Two angular-contact ball bearings, 12 by 32 by 10 mm, carry a gear pinion in a robot's wrist drive and stand back to back in one 31.99 mm bore, with their facing sides 30 mm apart. Between their outer rings goes this spacer; between their inner rings a steel one turns, 17 mm in outside diameter and 29.99 mm long, and the difference in length sets the preload. From the first bearing's facing side as datum, a cap at the far end clamps the stack with up to 8 kN, grease surrounds it, and 1,500 are used a year.

Length is what matters here: 0.01 mm more than the inner spacer gives the bearings their preload. The spacer is therefore turned from C45 bar and ground, as a set with its inner partner, to 30.00 mm. Both being steel, they grow alike as the drive warms, and the preload between them holds.

The outside is 31.9 mm, 0.09 mm smaller than the bore, so it slides in without a press and the bearings alone locate the pinion. The inside is 26 mm, which leaves 4.5 mm all round the turning spacer for grease.

The ring's wall is 2.95 mm. Under the full clamp force it carries 8000 / 268 = 30 MPa and shortens by 30 / 210,000 × 30 = 0.004 mm, so the preload has to be checked with the stack clamped. Chamfers of 0.3 mm keep burrs away from the bearing faces. A black finish guards against rust in storage.

The part in CadQuery (millimetres):

```python
"""J5 outer spacer."""

import cadquery as cq

B7201 = (12, 32, 10)
BLOCK_X = (40, 90)
BEARING_GAP = BLOCK_X[1] - BLOCK_X[0] - 2 * B7201[2]
OUTER_SPACER = (26, 31.9, BEARING_GAP)


def sleeve(bore_d, d, length):
    return (
        cq.Workplane("XY")
        .circle(d / 2)
        .circle(bore_d / 2)
        .extrude(length)
        .faces("<Z or >Z")
        .edges()
        .chamfer(0.3)
    )


spacer = sleeve(*OUTER_SPACER)

result = spacer
```
